- Clamps the pillar of a record player's arm in its plastic base, so that it neither turns nor lifts when the arm is handled.
- Tightened and released by finger and thumb, without tools.
- It lies horizontally. Distances are from the pillar's axis:
  - pillar surface, aluminium: 7.5 mm
  - trapped standard M3 nut: 9.4 to 11.8 mm
  - outer face of the base's wall, with a 3.2 mm hole: 14.6 mm
- The base's flange runs below it, 4 mm under the screw's axis, out to 29 mm; the screw should not stick out past that.
- Indoors, in sight; 10,000 a year.

The tip must press on the pillar before the head meets the wall. From the pillar at 7.5 mm, an 8 mm shank puts the head's face at 15.5 mm, 0.9 mm clear of the wall at the screw's axis. The M3 thread covers the first 7 mm, well past the nut, and a 0.4 mm chamfer leads it in.

The flange limits the head to less than 8 mm across. I make it 6.5 mm, which turns 0.75 mm above the flange. That is thin for fingers, so I make it 9 mm long and knurl it; it ends at 24.5 mm, inside the flange's edge.

A long head on a thin shank wastes bar if it is turned. Cold heading in C10C steel suits this quantity, but not from wire as thin as the shank: the head would take 42 mm of 3 mm wire, 14 diameters, and two blows upset only about 4.5. From 5 mm wire it takes 15 mm, 3 diameters. The shank is extruded down from that wire in steps, and thread and knurl are rolled. Blackening finishes it.

The model, in CadQuery:

```python
"""Thumb screw. Its tip is at the origin, 7.5 mm from the pillar's axis, and Z runs outward to the head."""

import cadquery as cq

m3 = 3
knob_d = 6.5
knob_l = 9
knob_edge = 0.4
lock_l = 8

screw = cq.Workplane("XY").circle(m3 / 2).extrude(lock_l).faces("<Z").chamfer(knob_edge)

knob = (
    cq.Workplane("XY", origin=(0, 0, lock_l))
    .circle(knob_d / 2)
    .extrude(knob_l)  # knurled
    .faces("<Z or >Z")
    .chamfer(knob_edge)
)

result = screw.union(knob)
```
